Each clamp of a welding fixture needs an upright that supports the sheet under the clamp's pad and carries the clamp itself. Take x away from the work from the pressed point, and z up from the fixture plate: the upright is welded to a steel foot whose top is at z = 15 mm, from x = -50 to 110. The sheet's underside is at z = 335 and its edge at x = 14; all supports must lie in one plane. The clamp bears on a face at x = 60 with M8 screws at z = 255 and 300, and its cylinder hangs down to z = 99. Its finger comes down to z = 352. The clamp presses with 610 N, and the work adds 310 N. We need 320 a year.

Clamp and support pull against each other, so I put both on one flat plate in the plane of the force. It is 20 mm S235, cut by laser.

The rest runs from x = -14 to 10 and stays inside the sheet's edge. It is milled to height after welding, because the weld would move it. The model shows the plate as the laser cuts it, with the rest at z = 337: cut at the finished 335, it would have nothing left to mill. These 2 mm rise straight up, so the milled face keeps its width. Behind it the plate drops to z = 320, which leaves 32 mm under the finger.

The straight edge at x = 60 takes the clamp, with two M8 threads 20 mm deep. At the rest's neck the plate is 74 mm wide, so the clamp's 60 N m gives only 60,000 / (20 × 74² / 6) = 3 MPa; stiffness is ample. Below the cylinder the edge runs out to x = 95 for a longer weld. A window takes out 0.7 kg and leaves 28 mm legs over most of its height.

The model, in build123d:

```python
"""Blade, drawn lying flat: x is the brief's x, y is the brief's z (the height above the fixture plate), and z runs through the thickness."""

import math
from typing import NamedTuple
from build123d import *

PITCH = {3: 0.5, 4: 0.7, 5: 0.8, 6: 1, 8: 1.25, 10: 1.5, 12: 1.75, 16: 2}  # ISO 261 coarse
PORT = (8, 1, 11)  # for grease, M8 x 1: thread, pitch, depth of the thread
RIVET_NUT = {4: (6, 12, 6), 6: (9, 16, 8), 8: (11, 19, 10), 10: (13, 23, 12)}  # with a flush head: hole, length, length of the thread
UP = (Align.CENTER, Align.CENTER, Align.MIN)
PX = (1, 0, 0)
PY = (0, 1, 0)
PZ = (0, 0, 1)
CENTRE = [(0, 0)]


class Holes(NamedTuple):
    """Like holes that go into a plane, against its normal. kind: through, flat, reamed, reamed blind, reamed to the point, tapped, tapped through, port or rivet nut."""
    plane: Plane
    spots: list
    d: float
    depth: float
    kind: str = "through"


def outline(points, plane=Plane.XY, radius=0.0):
    """A sketch through the points, with rounded corners if a radius is given."""
    with BuildSketch(plane) as sketch:
        with BuildLine():
            Polyline(*points, close=True)
        make_face()
        if radius:
            fillet(sketch.vertices(), radius)
    return sketch.sketch


def rounded_plate(x0, y0, x1, y1, radius, plane=Plane.XY):
    return outline([(x0, y0), (x1, y0), (x1, y1), (x0, y1)], plane, radius)


def round_bar(d, z0, z1, plane=Plane.XY, spots=CENTRE, mode=Mode.ADD):
    with Locations(*[plane.location * Pos(x, y, z0) for x, y in spots]):
        Cylinder(d / 2, z1 - z0, align=UP, mode=mode)


def drill(*groups):
    """Cuts the holes. A blind thread or reamed hole has its drill's run-out under it."""
    for h in groups:
        round_bar(RIVET_NUT[h.d][0] if h.kind == "rivet nut" else h.d, -h.depth, 0, h.plane, h.spots, Mode.SUBTRACT)
        if h.kind == "port":
            round_bar(PORT[0], -PORT[2], 0, h.plane, h.spots, Mode.SUBTRACT)
        if h.kind == "tapped":
            round_bar(tap_drill(h.d), -h.depth - 2 * PITCH[h.d], -h.depth, h.plane, h.spots, Mode.SUBTRACT)
        if h.kind == "reamed blind":
            round_bar(ream_drill(h.d), -h.depth - 1, -h.depth, h.plane, h.spots, Mode.SUBTRACT)


def tap_drill(m):
    return round(m - PITCH[m] + 0.01, 1)


def ream_drill(d):
    return round(d - 0.2, 1) if d < 13 else math.floor(d) - 0.5


def plate(points, t, *holes, radius=0.0):
    """A flat piece on z = 0, cut to the points."""
    with BuildPart() as flat:
        extrude(outline(points, radius=radius), amount=t, dir=PZ)
        drill(*holes)
    return flat.part


def windowed(points, t, window, *holes, radius=0.0):
    """A flat piece with an opening (x0, y0, x1, y1, corner radius)."""
    with BuildPart() as flat:
        add(plate(points, t, *holes, radius=radius))
        extrude(rounded_plate(*window), amount=t, dir=PZ, mode=Mode.SUBTRACT)
    return flat.part


WORK_Z = 335
STAND_FOOT_T = 15
BLADE_T = 20
CLAMP_X = 60
REST = (-14, 10)  # the face under the work; it is milled to height after welding
REST_STOCK = 2  # left on the rest for the mill
BLADE_OUTLINE = [(-40, STAND_FOOT_T), (95, STAND_FOOT_T), (95, 35), (CLAMP_X, 70), (CLAMP_X, 320), (25, 320), (REST[1], WORK_Z), (REST[1], WORK_Z + REST_STOCK), (REST[0], WORK_Z + REST_STOCK), (REST[0], 270), (-40, 140)]
BLADE_TAPS = Holes(Plane((CLAMP_X, 0, BLADE_T / 2), PY, PX), [(255, 0), (300, 0)], 8, 20, "tapped")

result = windowed(BLADE_OUTLINE, BLADE_T, (-12, 60, 32, 170, 20), BLADE_TAPS)
```
